A small walking robot has a body with two upright side walls, 59 mm apart inside. They carry its shafts and motor. Positions are from the middle of the wall's depth, at floor level.

- Two cross shafts, 6 mm journals with two flats 3.6 mm apart, at heights 58 and 106 mm, turning at 67 rpm; up to 14 N on each.
- Gearmotor inside the left wall: output 5.4 mm at height 82; two M3 screws 20 mm to the rear, 8.75 mm above and below it.
- Floor and roof boards, 2.8 to 3.2 mm thick: tabs 30 mm long centred at height 13, and 20 mm long at height 134.
- Front and rear cross boards at heights 27 and 122: necks 5 mm high, 3.2 mm long between body and head, seated 22 mm from the middle. The lower rear one, a brace that shuts in the battery, is held by the battery's strap and slides out by hand once that is open; the others must grip.
- Feet swing past: stay within 35 mm fore and aft, and 5 mm off the floor.
- Pressed together by pupils, no glue. 8,000 a year.

The necks leave 3.2 mm for the wall, so it is 3 mm MDF, laser-cut. Both walls get the motor's holes, so one shape serves left and right.

The plate is 50 x 130 mm, from 8.5 mm above the floor. Shaft holes are 6.3 mm and the shafts run in them dry: 14 N on the journal's narrow way, 3.6 x 3 mm, is 1.3 MPa. A 5.7 mm hole centres the motor's output between the shafts while the screws, in 3.3 mm holes, are tightened.

Tab slots are 3.2 mm wide with nibs 2.7 mm apart, to hold any board from 2.8 to 3.2 mm. The edge notches are 3 mm deep with round reliefs in their corners, so that the necks seat fully. Those that must grip have nibs 4.8 mm apart that crush on the 5 mm neck. The lower rear one is 5.3 mm high without nibs, so its board slides. A middle pair of notches stays empty, and four round scallops shape the edges.

The part in build123d (millimetres):

```python
"""Side plate. x runs to the rear, y up from the floor."""

from build123d import *

BOARD = 3
BOARD_SCATTER = 0.2  # the board comes 2.8 to 3.2 thick: every slot passes the thickest, and its nibs still grip the thinnest
SLOT_WIDTH, SLOT_GRIP = BOARD + BOARD_SCATTER, BOARD - BOARD_SCATTER - 0.1
TIGHT = 0.2  # where the board's thickness plays no part, nibs stand this much too close and crush
NIB_R = 0.6
M3_HOLE = 3.3
RELIEF_R = 0.6  # in the corners of the side plates' notches
BRIDGE, BRIDGE_STUB = 0.6, 0.2
MODULE = 1
PINION_TEETH, GEAR_TEETH = 12, 36
CENTRES = MODULE * (PINION_TEETH + GEAR_TEETH) / 2
MOTOR_Z = 82
LOWER_Z, UPPER_Z = SHAFT_ZS = (MOTOR_Z - CENTRES, MOTOR_Z + CENTRES)
SIDE_DEPTH, SIDE_HEIGHT, SIDE_CORNER = 50, 130, 7
SIDE_Z = 8.5
SIDE_WEB = 3  # between a plate's slot and the end of the side plate
BOTTOM_Z = SIDE_Z + SIDE_WEB
TOP_Z = SIDE_Z + SIDE_HEIGHT - SIDE_WEB - BOARD
SIDE_SCALLOP_R, SIDE_BRIDGE_Z = 6, 97
OUTPUT_HOLE = 5.7  # centres the gearmotor's output between the shafts
TOP_TAB = 20
BOTTOM_TAB = 30
LOWER_NECK_Z, UPPER_NECK_Z = NECK_ZS = (27, 122)
NECK = 5
DOOR_PLAY = 0.3  # the lower brace is the battery's door: it slides in notches without nibs, and the battery strap keeps it there
SHAFT_HOLE = 6.3
MOUNT_X = 20
MOUNT_PITCH = 17.5


def gripping(opening, gap, pairs, pitch):
    """An opening along x with pairs of nibs, gap apart, on its two long sides."""
    with BuildSketch(mode=Mode.PRIVATE) as grip:
        add(opening)
        with GridLocations(pitch, gap + 2 * NIB_R, pairs, 2):
            Circle(NIB_R, mode=Mode.SUBTRACT)
    return grip.face()


def slot(length):
    """For a tab, across the board's thickness."""
    return gripping(Face(Wire.make_rect(length, SLOT_WIDTH)), SLOT_GRIP, 2, length / 2)


def notch(door=False):
    """For a neck, about the plate's edge, with reliefs in its corners."""
    with BuildSketch(mode=Mode.PRIVATE) as opening:
        if door:
            Rectangle(2 * BOARD, NECK + DOOR_PLAY)
        else:
            add(gripping(Face(Wire.make_rect(2 * BOARD, NECK)), NECK - TIGHT, 2, BOARD - RELIEF_R))
        with GridLocations(2 * BOARD - RELIEF_R, NECK, 2, 2):
            Circle(RELIEF_R)
    return opening.face()


def bridge_stubs(*places):
    with BuildSketch(mode=Mode.PRIVATE) as stubs:
        for x, y, along in places:
            with Locations((x, y)):
                Rectangle(BRIDGE, 2 * BRIDGE_STUB, rotation=along)
    return stubs.sketch


with BuildPart() as plate:
    with BuildSketch():
        with Locations((0, SIDE_Z + SIDE_HEIGHT / 2)):
            RectangleRounded(SIDE_DEPTH, SIDE_HEIGHT, SIDE_CORNER)
        for z, tab in ((BOTTOM_Z, BOTTOM_TAB), (TOP_Z, TOP_TAB)):
            with Locations((0, z + BOARD / 2)):
                add(slot(tab), mode=Mode.SUBTRACT)
        with Locations((0, UPPER_NECK_Z), (0, MOTOR_Z)), GridLocations(SIDE_DEPTH, 0, 2, 1):  # the middle pair stays empty
            add(notch(), mode=Mode.SUBTRACT)
        for side in (-1, 1):
            with Locations((side * SIDE_DEPTH / 2, LOWER_NECK_Z)):
                add(notch(door=side > 0), mode=Mode.SUBTRACT)
        with Locations((0, MOTOR_Z)), GridLocations(SIDE_DEPTH, 2 * CENTRES, 2, 2):
            Circle(SIDE_SCALLOP_R, mode=Mode.SUBTRACT)
        add(bridge_stubs((-SIDE_DEPTH / 2, SIDE_BRIDGE_Z, 90)))
    extrude(amount=BOARD)
    with Locations([(0, z) for z in SHAFT_ZS]):
        Hole(SHAFT_HOLE / 2)
    with Locations((0, MOTOR_Z)):
        Hole(OUTPUT_HOLE / 2)
    with Locations((MOUNT_X, MOTOR_Z)), GridLocations(0, MOUNT_PITCH, 1, 2):  # TT gearmotor's M3 mounting holes
        Hole(M3_HOLE / 2)

result = plate.part
```
